A robot's load fork turns on a slewing ring, and this plate carries ring and turning motor on the lifting carriage. 300 a year. Datum: the turning axis on the plate's top; y toward the mast.

- Outer ring: 240 mm outside, twelve M8 on Ø217, the first at 15°. Everything inside Ø178 turns.
- Two side cheeks below: M6 at x = ±324, y = 325, 220, 80 and −20. Two cross ribs: M6 at x = ±230, y = 150 and −53. They all meet the plate's underside.
- Gearmotor from below at y = 290: Ø40 pilot, four M5 at ±26. It must shift at least 2 mm each way to tighten its belt.
- Two M8 stops at radius 200, 11° behind the x axis on each side; an M8 × 1 switch at y = −200.
- A driver and a junction box hang below at x = 170, y = 270 and x = 225, y = 50.
- A belt guard stands on top: M4 at x = ±124.5, y = 126.9 and x = ±57.1, y = 304.6. A post for the fork's cables hangs below: M5 at x = 115, y = 46.

Load: 750 N down, 200 N m tilting. Stay within 350 mm of the axis in x and to the front.

Cheeks and ribs already make a stiff box below, so this can be a flat plate: 10 mm 6061, anodised, since every kilogram here is lifted. It measures 660 × 630 mm and is laser-cut; the motor's narrow slots are milled, and the screw holes drilled and tapped.

Tilting puts at most 4 × 200 / (12 × 0.217) = 307 N on a ring screw, so M8 threads through 10 mm of aluminium are enough. The central hole is 192 mm, which clears the turning ring by 7 all round and leaves the outer ring a seat 24 mm wide.

The motor's pilot has a slot of 46 × 40.5 mm and its screws have slots of 11 × 5.5, so it shifts 3 mm each way.

Five windows save about 1.2 kg. Two lie between the ribs, two ahead of them and one behind. The front corners carry nothing, and are cut away to a radius of 215.

The part in FreeCAD (millimetres):

```python
"""Carriage plate. Its top is z = 0, on the turning axis."""

import math
import FreeCAD as App
import Part
from FreeCAD import Vector

SIDES = (1, -1)


def mirrored(spots):
    return [(s * a, b) for s in SIDES for a, b in spots]


def corners(a, b, centre=(0, 0)):
    return [(centre[0] + s * a, centre[1] + t * b) for s in SIDES for t in SIDES]


def grid(firsts, seconds):
    return [(a, b) for a in firsts for b in seconds]


def polar(radius, angle, centre=(0, 0)):
    return (centre[0] + radius * math.cos(math.radians(angle)), centre[1] + radius * math.sin(math.radians(angle)))


def ring(diameter, count, first=0):
    return [polar(diameter / 2, first + 360 * k / count) for k in range(count)]


CLEAR = {3: 3.4, 4: 4.5, 5: 5.5, 6: 6.6, 8: 9, 10: 11, 12: 13.5}  # clearance holes, ISO 273
COLUMN_X = 345
SWITCH_HOLE = 8.5
NECK_HALF = 15
CHEEK_T = 12
CHEEK_X = COLUMN_X - NECK_HALF
SLEW = (115, 240, 28, 178)  # crossed roller ring: bore, outside, width, roller circle
SLEW_OUTER = ring(217, 12, 15)
PLATE_T, PLATE_REAR, PLATE_NOSE = 10, 345, -285
RIB_Y = (150, -53)
RIB_SCREW_X = 230
PLATE_SCREWS = mirrored([(CHEEK_X - CHEEK_T / 2, y) for y in (325, 220, 80, -20)])
PLATE_WINDOWS = [(-295, -135, -30, 15), (-295, -145, 60, 125), (-245, -60, -175, -120), (60, 245, -175, -120), (-295, -135, 180, 245)]
TURN_CENTRES = 290
TURN_HOLES, TURN_SLOT = corners(26, 26), 11
TURN_STOP_R = 200
TURN_STOP_ANGLE = 101
GUARD = [(124, 100), (36, 332)]
GUARD_FOOT = 16
COIL_POSTS = [(115, 46), (67, 70)]
TURN_DRIVE = ((170, 270), 110, 70, 35, 4)
JUNCTION = ((225, 50), 110, 70, 45, 11)
EAR = 7


def slab(edges):
    """The full thickness of the plate within a closed run of edges, drawn on its underside."""
    return Part.Face(Part.Wire(edges)).extrude(Vector(0, 0, PLATE_T))


def outline(*points):
    """A slab through (a, b, radius) corners, each rounded to its radius."""
    turns = []
    for before, here, after in zip(points[-1:] + points[:-1], points, points[1:] + points[:1]):
        p, radius = Vector(here[0], here[1], -PLATE_T), here[2]
        back = (Vector(before[0], before[1], -PLATE_T) - p).normalize()
        on = (Vector(after[0], after[1], -PLATE_T) - p).normalize()
        half = back.getAngle(on) / 2
        reach = radius / math.tan(half)
        middle = p + (back + on).normalize() * (radius / math.sin(half) - radius)
        turns.append((p + back * reach, middle, p + on * reach))
    edges = []
    for (start, middle, end), (following, _, _) in zip(turns, turns[1:] + turns[:1]):
        edges.append(Part.Arc(start, middle, end).toShape())
        edges.append(Part.LineSegment(end, following).toShape())
    return slab(edges)


def window(a0, a1, b0, b1, radius):
    return outline((a0, b0, radius), (a1, b0, radius), (a1, b1, radius), (a0, b1, radius))


def symmetric(*half):
    """An outline from its half at positive a."""
    return outline(*half, *[(-p[0], *p[1:]) for p in half[::-1]])


def holes(d, spots=((0, 0),)):
    return [Part.makeCylinder(d / 2, PLATE_T, Vector(a, b, -PLATE_T)) for a, b in spots]


def slots(spots, length, width):
    """Slots with their length along y."""
    r = width / 2
    reach = length / 2 - r
    made = []
    for a, b in spots:
        right_low = Vector(a + r, b - reach, -PLATE_T)
        right_high = Vector(a + r, b + reach, -PLATE_T)
        left_high = Vector(a - r, b + reach, -PLATE_T)
        left_low = Vector(a - r, b - reach, -PLATE_T)
        made.append(slab([
            Part.LineSegment(right_low, right_high).toShape(),
            Part.Arc(right_high, Vector(a, b + length / 2, -PLATE_T), left_high).toShape(),
            Part.LineSegment(left_high, left_low).toShape(),
            Part.Arc(left_low, Vector(a, b - length / 2, -PLATE_T), right_low).toShape(),
        ]))
    return made


def shifted(spots, by):
    return [(a + by[0], b + by[1]) for a, b in spots]


def ears(unit):
    """Where the two screws of a boxed unit stand."""
    reach = unit[1] / 2 + EAR
    return shifted([(reach, 0), (-reach, 0)], unit[0])


TURN_STOPS = [polar(TURN_STOP_R, s * TURN_STOP_ANGLE - 90) for s in SIDES]
TURN_PIN = (0, -TURN_STOP_R)
GUARD_WAY = math.degrees(math.atan2(GUARD[1][1] - GUARD[0][1], GUARD[1][0] - GUARD[0][0]))
GUARD_FEET = mirrored([polar(GUARD_FOOT - 6, GUARD_WAY - 90, polar(along, GUARD_WAY, GUARD[0])) for along in (25, 215)])

plate = symmetric((CHEEK_X, PLATE_REAR, 4), (CHEEK_X, PLATE_NOSE, 215))
cuts = holes(SLEW[3] + 14)
cuts += holes(8, SLEW_OUTER + TURN_STOPS)
cuts += holes(CLEAR[6], PLATE_SCREWS + grid((RIB_SCREW_X, -RIB_SCREW_X), RIB_Y))
cuts += holes(SWITCH_HOLE, [TURN_PIN])
cuts += holes(4, ears(TURN_DRIVE) + ears(JUNCTION) + GUARD_FEET)
cuts += holes(5, COIL_POSTS[:1])
for sides in PLATE_WINDOWS:
    cuts.append(window(*sides, 20))
cuts += slots([(0, TURN_CENTRES)], 46, 40.5)  # the gearmotor slides to tighten the belt
cuts += slots(shifted(TURN_HOLES, (0, TURN_CENTRES)), TURN_SLOT, CLEAR[5])

result = plate.cut(cuts)
Part.show(result)
```
